While a sample is being filtered, something has to keep dust and drips out of the open funnel. That is this part's whole job.

The funnel is a round steel bowl. Its wall is 78 mm across outside and flares over the top 3.5 mm to a rim of 81 mm. The rim is 1 mm thick, and nothing else on the bowl can hold a cover.

The pump draws water out of the funnel at 5 ml/s with the cover on, so the same volume of air has to get in.

Users wear wet gloves. They take the cover off many times a day, with one hand and well under 50 N, and it must not fall off when the funnel is lifted and tilted. It touches the sample and is autoclaved at 121 °C.

One goes with each manifold, 1,000 a year.

The cover must hold on a plain flared rim, let air in and come off with a gloved hand. Silicone stretches over the rim and bears 121 °C, so I compression mould it in one piece.

Inside, a bead of 80.4 mm snaps under the 81 mm rim. It stretches by only 0.6 / 80.4 = 0.7%, and it strips off the mould's core in the same way. The mouth opens to 84 mm, so the lid finds the rim easily.

A tab 26 mm wide and 4.5 mm thick reaches 16 mm beyond the 88 mm lid. Pulling it up peels the bead off from one side, which takes less force than lifting it all at once.

Opposite the tab, a channel 3 mm wide cuts through the bead and runs about 0.3 mm clear round the rim. The air passes at roughly 5,000 mm³/s / 0.9 mm² = 6 m/s. Without it, a close-fitting lid would hold a vacuum over the sample.

CAD program (build123d, mm):

```python
"""Lid."""

from build123d import *

BOWL_RIM_D = 81
LID_D = 88
LID_H = 12.5
LID_T = 2.5
LID_PANEL_D = 75
TAB_REACH = 60
TAB_W = 26
TAB_T = 4.5


def shape(points, plane=Plane.XY):
    """A polygon; a third number rounds that corner."""
    with BuildSketch(plane) as s:
        Polygon(*[p[:2] for p in points], align=None)
        for x, y, r in (p for p in points if len(p) == 3):
            fillet(s.vertices().sort_by_distance((x, y, 0))[0], r)
    return s.sketch


def profile(points):
    """The half section of a round piece, from (diameter, z) points."""
    return shape([(d / 2, *rest) for d, *rest in points], Plane.XZ)


roof, bead = LID_H - LID_T, BOWL_RIM_D - 0.6
with BuildPart() as p:
    with BuildSketch():
        with Locations((TAB_REACH / 2, 0)):
            RectangleRounded(TAB_REACH, TAB_W, 4)
    extrude(amount=TAB_T)
    fillet(p.faces().sort_by(Axis.Z)[-1].edges(), 1.2)
    Hole(LID_D / 2 - 2)
    revolve(profile([(0, LID_H - 0.4), (LID_PANEL_D, LID_H - 0.4), (LID_PANEL_D + 1, LID_H), (LID_D - 5.5, LID_H, 3), (LID_D, LID_H - 4.5, 4), (LID_D, 0, 1),
                     (LID_D - 4, 0), (bead, 6), (bead, roof - 2), (BOWL_RIM_D + 0.2, roof - 0.8), (BOWL_RIM_D + 0.2, roof), (0, roof)]), Axis.Z)
    with Locations((-BOWL_RIM_D / 2 - 0.3, 0, 0)):  # lets air in past the rim
        Box(6, 3, roof + 0.3, align=(Align.MIN, Align.CENTER, Align.MIN), mode=Mode.SUBTRACT)

result = p.part
```
